Design the joint between a drone's hub and one landing leg. Datum: where the leg's axis meets the hub's flat underside, x outward, y away from the hub's middle.

The leg is a 16 mm tube that leans outward by 13.5°. Its top end is 20 mm down the axis, and an M3 cross bolt passes through it along y at 40 mm. The bolt is 25 mm long and takes a lock nut.

Above the hub's 3 mm floor is a solid block with four M4 threads, at (−16.9, 13.7), (−42.1, 28.2), (−7.4, 30.2) and (−32.6, 44.7). The floor alone is too thin to take the leg's bending.

In the worst landing the skid, 337 mm down the leg, pushes straight up with 370 N. The leg must come out for repair. 200 a year of this hand; the other hand is its mirror image.

The push at the skid acts 74 mm outboard of the tube's top end, so the socket carries 27 N m there. I mill it from 7075: a sleeve 22 mm across with a 16.1 mm bore sees about 37 MPa. The bore is 35 mm deep, and the metal above it is solid and stops the tube.

The block's screws all lie to one side of the leg. An 8 mm flange therefore reaches across under them and carries the bending into the block, not into the thin floor. Round the leg, the flange's underside is cut square to the leaning axis, so the sleeve starts from a true face.

The cross bolt runs along y, near the neutral line of the sideways bending. Two flats, 20 mm apart, seat its head and nut and leave 5 mm of the bolt for the nut.

CAD program (CadQuery, mm):

```python
"""Leg socket."""

import math
import cadquery as cq

CLEAR = {2.5: 2.9, 3: 3.4, 4: 4.5, 5: 5.5, 6: 6.6}  # ISO 273, medium
LEAD_IN = 0.5
TUBE_SEAT = 16.1
LEG_X, LEG_Y, SPLAY = 108, 115, 13.5
LEG_START, LEG_BOLT, LEG_SOCKET_L, LEG_SOCKET_D, LEG_FLATS = 20, 40, 55, 22, 20
LEG_HEAD_D, LEG_FLANGE_T, LEG_FLANGE_R = 28, 8, 5.5
ARM_STEP = 60
HINGE_R = 190
BLOCK_SCREWS = [(x, y) for x in (-33, -14) for y in (-14.5, 14.5)]


def turn(point, angle):
    x, y = point
    c, s = math.cos(math.radians(angle)), math.sin(math.radians(angle))
    return x * c - y * s, x * s + y * c


def leg_flange():
    """Reaches from the leg under a root block's four screws."""
    (x, y), r, e = turn((LEG_X, LEG_Y), -ARM_STEP), LEG_HEAD_D / 2 + 1, LEG_FLANGE_R
    screws = [(HINGE_R + u - x, v - y) for u, v in BLOCK_SCREWS]
    (inner, near), (outer, far) = screws[::3]
    corners = [(-r, -r, r - 1), (r, -r, r - 1), (outer + e, near, r), (outer + e, far + e, e), (inner - e, far + e, e), (-r, near, r)]
    flange = (
        cq.Workplane("XY")
        .polyline([p[:2] for p in corners]).close()
        .pushPoints(screws).circle(CLEAR[4] / 2)
        .extrude(-LEG_FLANGE_T)
    )
    for px, py, radius in corners:
        flange = flange.edges(cq.selectors.NearestToPointSelector((px, py, -LEG_FLANGE_T / 2))).fillet(radius)
    return flange.rotate((0, 0, 0), (0, 0, 1), ARM_STEP)


def splay(body):
    """Tilts a body from the vertical onto the leg's axis."""
    return body.rotate((0, 0, 0), (0, 1, 0), -SPLAY)


def make_leg_socket():
    """The origin lies on the leg's axis, in the hub's underside. The flange takes the leg's bending into a root block"""
    socket = (
        cq.Workplane("XY", origin=(0, 0, -LEG_SOCKET_L))
        .circle(LEG_SOCKET_D / 2).extrude(LEG_SOCKET_L - LEG_FLANGE_T)
        .faces("<Z").workplane().hole(TUBE_SEAT, LEG_SOCKET_L - LEG_START)
        .faces("<Z").edges(cq.selectors.RadiusNthSelector(0)).chamfer(LEAD_IN)
    )
    # flats for the cross bolt's head and nut
    flats = (
        cq.Workplane("XY", origin=(0, 0, 5 - LEG_BOLT))
        .pushPoints([(0, way * LEG_FLATS) for way in (-1, 1)])
        .rect(LEG_FLATS, LEG_FLATS).extrude(-LEG_SOCKET_L)
    )
    bolt = cq.Workplane("XZ", origin=(0, 0, -LEG_BOLT)).circle(CLEAR[3] / 2).extrude(LEG_HEAD_D, both=True)
    socket = socket.cut(flats).cut(bolt)

    head = cq.Workplane("XY").circle(LEG_HEAD_D / 2).extrude(-LEG_START)
    below = cq.Workplane("XY", origin=(0, 0, -LEG_FLANGE_T)).rect(200, 200).extrude(-100)
    return leg_flange().union(head).cut(splay(below)).union(splay(socket))


result = make_leg_socket()
```
